- What it does: a child of three winds a toy's spring with it, with wet fingers.
- Datum: the outer face of the fixed collar behind it, on the shaft's axis; outward is positive.
- Shaft: 2 mm steel, knurled to about 2.2 mm, ending at +1.7.
- Collar: bore 5.7 mm from 0 to -1.8, then 6.8 mm to -4.4. The knob must lean on it when pushed sideways, because the bare shaft would bend.
- Beside it: two fixed feet, their inner edges 10.4 mm from the axis.
- Torque: 17 N mm from the full spring and up to 12 N mm of ratchet clicking; 35 N mm when overwound.
- Pull: 70 N outward, and it mustn't come off.
- Warm, soapy water. Yearly need: 100,000.

Winding takes up to 17 + 12 = 29 N mm. At 16.8 mm across, that is 29 / 8.4 = 3.5 N at the rim, within a small child's reach, and still leaves 2 mm to the feet. Eighteen flutes, 0.6 mm deep, give wet fingers a hold.

It is moulded in ABS as a cup 5 mm high with walls of 1.1 to 1.7 mm, which don't sink. Nor does its middle, for the bore runs 2.3 mm beyond the shaft's end, to 1.2 mm under the outer face. If it ended with the shaft, the hub would be solid there, 5.2 mm across and 3.5 mm deep with the outer wall, and would leave a dent in that face. A stop in the press sets the knob's outer face 52 + 3.5 = 55.5 mm from the far end of the 52 mm shaft, since the bore's end doesn't stop the shaft and the collar still lies loose on it. The flutes and the cup are drafted to leave the mould along the axis.

The shaft ends only 1.7 mm beyond the collar, too little to grip. A hub therefore reaches inward through the collar and gives a press length of 7.8 mm, in a blind bore of 1.97 mm into which the knurl cuts. The same hub, about 5.1 mm thick, touches the 5.7 mm collar after 0.3 mm and takes a sideways push off the shaft. The rim runs 0.2 mm clear of the collar.

The part in CadQuery (millimetres):

```python
"""Knob. Its rim stands on z = 0, which lies 0.2 outside the collar's outer face; z points outward.
Names in _Y are places along the shaft in the whole toy, where that face lies at 52.1."""

import math
import cadquery as cq

WALL = 1.2
RIB_DRAFT = 0.5
KNOB_D, KNOB_Y, KNOB_H, KNOB_RIBS, FLUTE_D, FLUTE_DEEP, KNOB_EDGE_R = 16.8, 52.3, 5, 18, 1.5, 0.6, 0.5
FLUTE_TURN = -6
KNOB_HUB_D = 5
KNOB_HUB_Y = 46
SHAFT_D = 2
LEAD_IN = 0.3
GRIP = 0.03  # every pressed shaft is knurled: its crests stand about 0.1 proud and cut 0.12 into the bore; they aren't drawn


def slope(degrees):
    return math.tan(math.radians(degrees))


floor_z = KNOB_H - WALL
hub_z = KNOB_HUB_Y - KNOB_Y
cavity_r = KNOB_D / 2 - FLUTE_DEEP - WALL
hub_r = KNOB_HUB_D / 2
bore_r = (SHAFT_D - GRIP) / 2

# the bore runs past the shaft's end to the outer wall, which would sink over a solid hub; a stop in the press sets the shaft's depth
knob = (
    cq.Workplane("XZ")
    .polyline([
        (0, KNOB_H),
        (KNOB_D / 2 - KNOB_H * slope(2), KNOB_H),
        (KNOB_D / 2, 0),
        (cavity_r + floor_z * slope(2), 0),
        (cavity_r, floor_z),
        (hub_r + (floor_z - hub_z) * slope(RIB_DRAFT), floor_z),
        (hub_r, hub_z),
        (bore_r + LEAD_IN, hub_z),
        (bore_r, hub_z + LEAD_IN),
        (bore_r, floor_z),
        (0, floor_z),
    ])
    .close()
    .revolve(360, (0, 0), (0, 1))
    .edges(">Z")
    .fillet(KNOB_EDGE_R)
)

flute_r = (FLUTE_D - 0.1) / 2
flute_h = KNOB_H + 2
flute = cq.Solid.makeCone(flute_r, flute_r + flute_h * slope(2), flute_h)
flutes = (
    cq.Workplane("XY", origin=(0, 0, -1))
    .polarArray(KNOB_D / 2 - FLUTE_DEEP + FLUTE_D / 2, FLUTE_TURN, 360, KNOB_RIBS)
    .eachpoint(lambda loc: flute.moved(loc), True)
)

result = knob.cut(flutes)
```
